Over the rear axle of a small toy car, one level piece ties two side plates and two inner frames together. Take its own centre as datum, on the hull's centre plane. The side plates' inner faces are 25 mm to each side; they are 3 mm thick, with slots 10 mm long and 3 mm high level with the datum. The frames stand 3.75 mm either side of centre, and each sends up a tab 10 mm long and 3 mm thick. Along the hull there is free room for 12 mm forward and 29 mm aft. Rubber bands inside pull the side plates together with about 12 N at rest and more when wound, of which this piece takes a share. The builder uses no glue, and 1,000 are needed yearly.

The deck is a laser-cut plate of 3 mm MDF, 50 mm across, so its edges butt against both side plates and resist the bands' pull. A 10 mm tab at each side passes through the plate and stands 1 mm out; its 0.5 mm chamfers lead it in.

The frames' tabs come up through two slots, 9.95 x 2.95 mm, each with a pair of ribs that crush by 0.2 mm in all. That holds the deck down without glue, and a plain slot as tight along its whole length could split the board.

At 20 mm long, the deck keeps 5 mm of board ahead of and behind each slot. Between the two slots there is about 4.5 mm.

The part in FreeCAD (millimetres):

```python
"""Deck."""

import FreeCAD as App
import Part
from FreeCAD import Vector

BOARD = 3  # set to each batch of board as measured: every slot follows it
PRESS = 0.05  # a slot's walls are this much closer than what is pressed into it
GRIP, RIB_R = 0.2, 2  # and its crush ribs this much: twice the laser's tolerance, without splitting the board
SLOT = BOARD - PRESS
RIB_PITCH = BOARD - GRIP + 2 * RIB_R
LEAD_IN = 0.5  # chamfer on tabs and keys, and at the mouths of slots
TAB = 10
PROUD = 1.5  # a frame's tab stands this far out of its slot
SIDE_PROUD = 1  # and one in a side plate this far
INSIDE = 25  # centre plane to a side plate's inner face
GEAR_PLAY = 0.75  # each side of a gear, between the inner frames
FRAME_Y = BOARD + GEAR_PLAY  # centre plane to the middle of an inner frame
DECK_L = 20


def mortise(width):
    """The hole for a tab or key of this width along x, with a crush rib in each long side."""
    length = width - PRESS
    hole = Part.makeBox(length, SLOT, BOARD, Vector(-length / 2, -SLOT / 2, -BOARD / 2))
    ribs = [Part.makeCylinder(RIB_R, BOARD, Vector(0, side * RIB_PITCH / 2, -BOARD / 2)) for side in (-1, 1)]
    return hole.cut(ribs)


def tab(width, proud=PROUD):
    """A tab that points along +x from the origin, with a lead-in."""
    length, half, z = BOARD + proud, width / 2, -BOARD / 2
    outline = Part.makePolygon([
        Vector(0, -half, z),
        Vector(length - LEAD_IN, -half, z),
        Vector(length, -half + LEAD_IN, z),
        Vector(length, half - LEAD_IN, z),
        Vector(length - LEAD_IN, half, z),
        Vector(0, half, z),
        Vector(0, -half, z),
    ])
    return Part.Face(outline).extrude(Vector(0, 0, BOARD))


wide_tab, tab_hole = tab(TAB, SIDE_PROUD), mortise(TAB)
deck = Part.makeBox(DECK_L, 2 * INSIDE, BOARD, Vector(-DECK_L / 2, -INSIDE, -BOARD / 2))
deck = deck.multiFuse([
    wide_tab.rotated(Vector(0, 0, 0), Vector(0, 0, 1), side * 90).translated(Vector(0, side * INSIDE, 0))
    for side in (-1, 1)
]).removeSplitter()
deck = deck.cut([tab_hole.translated(Vector(0, y, 0)) for y in (-FRAME_Y, FRAME_Y)])

result = deck
Part.show(result)
```
